This is the main load-bearing frame of a ventilator that tightens a cord round a resuscitator bag below it. Datum: middle of the machine, (y across, z up), mm.

1. Winder guards, 34 across, pass through at (±102, -3.5). Winder screws: M4 (±75, -16), (±115, -22.5), (±99, 19.5); M3 (±116, 13), (±81, 2).
2. Board pillars: M3 (±108, 19), (±104, -25.5), (±68, 6).
3. Cover pegs, 3.6 mm, pass through 4 mm holes: (±28, 68).
4. Housing screws, M3, pass at (-74, 45), (-102.5, 30), (±71, -27), (78, 50), (111.5, 29.5).
5. Wire holder: M4 (-71, -5.75), (-62, -5.75).
6. Pole clamp: M5 pass at (147.7, 3.9), (168.8, 9.9).
7. Horns slide on from below; their slots are 20.4 x 6.4, centred at y ±90, with floors at z -54.5; the horns' tops are at z -31.3. A 1.5 mm cord runs down each at about y ±88.
8. A display 19 wide, tilted 49 degrees, sits at (-105.5, 45.5), sunk 3.5. Leads cross between the pods' two sides.
9. Load: 85 N inward at (±80, -82).
10. 100 a year.

Everything here can lie in one plane, so the frame is a flat plate: 6 mm of 7075-T6, laser cut, drilled and tapped in a jig, then anodised. Six millimetres fills the horns' 6.4 mm slots with 0.2 mm a side and gives the M4 screws 1.5 diameters of thread.

The outline is an arch over the bag with a lobe at each end. The arch is weakest at the shoulder, which is 17 mm deep: 85 N x 146 mm / 289 mm³ = 43 MPa. Each lobe ends in a 20 mm tongue for the horn, split by a 6 mm slot that lets the cord run in the plate's own plane. Beside the winder the lobe's outer side is 8.5 mm wide; alone it would see 85 N x 79 mm / 72 mm³ = 93 MPa. Both are well under this alloy's strength.

The winder openings are 34.8 mm, so the guards pass freely. A five-sided window in each lobe lets leads cross, and a notch clears the display. The clamp's tab is 28 mm high and tilted 16 degrees, in line with its two holes.

CAD program (FreeCAD, mm):

```python
"""Spine. Lies flat: its x and y are the head's y and z."""

import math

import FreeCAD as App
import Part
from FreeCAD import Vector

HEAD_LEAN = 16  # the near pod stands higher
POLE_AT = (47, 159)
FLOOR_Z = -36
WALL = 2.5
PLAY = 0.2  # a side, between printed pieces
FAR_SCREWS = ((78, 50, 175, 25.5), (111.5, 29.5, 38, 26), (71, -27, 235, 41))
NEAR_SCREWS = ((74, 45, 170, 19.5), (102.5, 30, 50, 43), FAR_SCREWS[2])
SHELL_SCREWS = [(side * y, z) for side, screws in ((-1, NEAR_SCREWS), (1, FAR_SCREWS)) for y, z, *_ in screws]
M3_CLEAR = 3.4
M5_CLEAR = 5.5
PEG_Y = 28
PEG_Z = 68
PEG_D = 4
SPINE_T = 6
SPOOL_Y, SPOOL_Z = 102, -3.5
BRACKET_SCREWS = ((75, -16), (115, -22.5), (99, 19.5))
GUARD_D = 34
GUARD_SCREWS = ((116, 13), (81, 2))
HORN_TOP = FLOOR_Z + WALL + PLAY + 2
TONGUE_Y, TONGUE_W, TONGUE_TIP = 90, 20, -54
FORK_Y, FORK_W = 88, 6  # the cord runs down a slot in the tongue
SPINE_HALF = (
    (30, 78, 100), (62, 73.5, 40), (84, 63, 60), (105, 46, 80), (122, 22, 60), (129, -1, 30), (125, -19, 20), (113, -30, 12),
    (104, HORN_TOP + 0.1, 8), (TONGUE_Y + TONGUE_W / 2, HORN_TOP + 0.1, 1.4), (TONGUE_Y + TONGUE_W / 2, TONGUE_TIP, 3),
    (TONGUE_Y - TONGUE_W / 2, TONGUE_TIP, 3), (TONGUE_Y - TONGUE_W / 2, HORN_TOP + 0.1, 1.4), (67, HORN_TOP + 0.1, 8),
    (58, -23, 12), (55, -7, 30), (59.3, 15, 60), (72, 45, 12), (59, 56.5, 12), (30, 58, 100),
)
SPINE_WINDOW = ((76, 12), (88, 14), (96, 28), (88, 50), (74, 26))  # the leads cross here
CLAMP_DROP, CLAMP_H = 37, 28
TAB_ROOT = -30
VEE_HALF = 14
CLAMP_SCREWS = (-16, 6)
BOARD_Y = 92
BOARD_HOLES = ((-16, 19), (-12, -25.5), (24, 6))
WINDOW = App.Placement(Vector(-105.5, 45.5, 0), App.Rotation(Vector(0, 0, 1), 49))
DISPLAY_SIZE = (20, 19, 3.5)
STEM_D = 4
HAIRPIN_R = 4.25
STEM_SCREW_PITCH = 9
STEM_X = (SPINE_T + STEM_D) / 2
INLET_STEM = ((STEM_X, -71, -10), (STEM_X, -32, -10), (74, -38, -10))
STEM_SCREWS = [(INLET_STEM[0][1] + along, INLET_STEM[0][2] + HAIRPIN_R) for along in (0, STEM_SCREW_PITCH)]


def rounded_outline(corners):
    """A face from corners (x, y, radius)."""
    points = [Vector(x, y, 0) for x, y, _ in corners]
    arcs = []
    for i, (_, _, radius) in enumerate(corners):
        corner = points[i]
        back = (points[i - 1] - corner).normalize()
        ahead = (points[(i + 1) % len(points)] - corner).normalize()
        half = back.getAngle(ahead) / 2
        reach = radius / math.tan(half)
        middle = (back + ahead).normalize() * (radius / math.sin(half) - radius)
        arcs.append((corner + back * reach, corner + middle, corner + ahead * reach))
    edges = []
    for i, arc in enumerate(arcs):
        edges.append(Part.LineSegment(arcs[i - 1][2], arc[0]).toShape())
        edges.append(Part.Arc(*arc).toShape())
    return Part.Face(Part.Wire(edges))


def rounded_plate(x, y, length, width, radius):
    """A plate as thick as the spine, from its low corner."""
    corners = ((x, y), (x + length, y), (x + length, y + width), (x, y + width))
    return rounded_outline([(*corner, radius) for corner in corners]).extrude(Vector(0, 0, SPINE_T))


TAB = App.Placement(Vector(0, 0, 0), App.Rotation(Vector(0, 0, 1), HEAD_LEAN))  # the spine's plane, level with the floor


def spine_holes():
    """Each hole of the spine: y, z, size, and whether it is tapped."""
    both = [(*at, 4, True) for at in BRACKET_SCREWS] + [(*at, 3, True) for at in GUARD_SCREWS] + [(PEG_Y, PEG_Z, PEG_D, False)]
    both += [(BOARD_Y - x, z, 3, True) for x, z in BOARD_HOLES]
    holes = [(side * y, *rest) for side in (1, -1) for y, *rest in both]
    holes += [(*at, 4, True) for at in STEM_SCREWS] + [(*at, M3_CLEAR, False) for at in SHELL_SCREWS]
    clamp = [TAB.multVec(Vector(POLE_AT[1] + y, -CLAMP_DROP, 0)) for y in CLAMP_SCREWS]
    return holes + [(p.x, p.y, M5_CLEAR, False) for p in clamp]


def spine_blank():
    up = Vector(0, 0, SPINE_T)
    openings = [  # round the guard and the cord
        Part.makeCylinder(GUARD_D / 2 + 2 * PLAY, SPINE_T, Vector(SPOOL_Y, SPOOL_Z, 0)),
        Part.makeBox(FORK_W, SPOOL_Z - TONGUE_TIP + 1, SPINE_T, Vector(FORK_Y - FORK_W / 2, TONGUE_TIP - 1, 0)),
        rounded_outline([(*corner, 5) for corner in SPINE_WINDOW]).extrude(up),
    ]
    blank = rounded_outline([*((-y, z, r) for y, z, r in SPINE_HALF), *SPINE_HALF[::-1]]).extrude(up)
    tab_length = VEE_HALF - TAB_ROOT + 14
    tab = rounded_plate(POLE_AT[1] + VEE_HALF - tab_length, -CLAMP_DROP - CLAMP_H / 2, tab_length, CLAMP_H, 4)
    blank = blank.fuse(tab.transformed(TAB.toMatrix())).removeSplitter()
    for opening in openings:
        blank = blank.cut(opening)
        blank = blank.cut(opening.mirror(Vector(0, 0, 0), Vector(1, 0, 0)))
    length, width = DISPLAY_SIZE[1] + 2, 2 * DISPLAY_SIZE[2] + 3
    display = rounded_plate(-length / 2, -width / 2, length, width, 1)
    return blank.cut(display.transformed(WINDOW.toMatrix()))


spine = spine_blank()
for y, z, d, _ in spine_holes():
    spine = spine.cut(Part.makeCylinder(d / 2, SPINE_T + 2, Vector(y, z, -1)))

result = spine.removeSplitter()
Part.show(result)
```
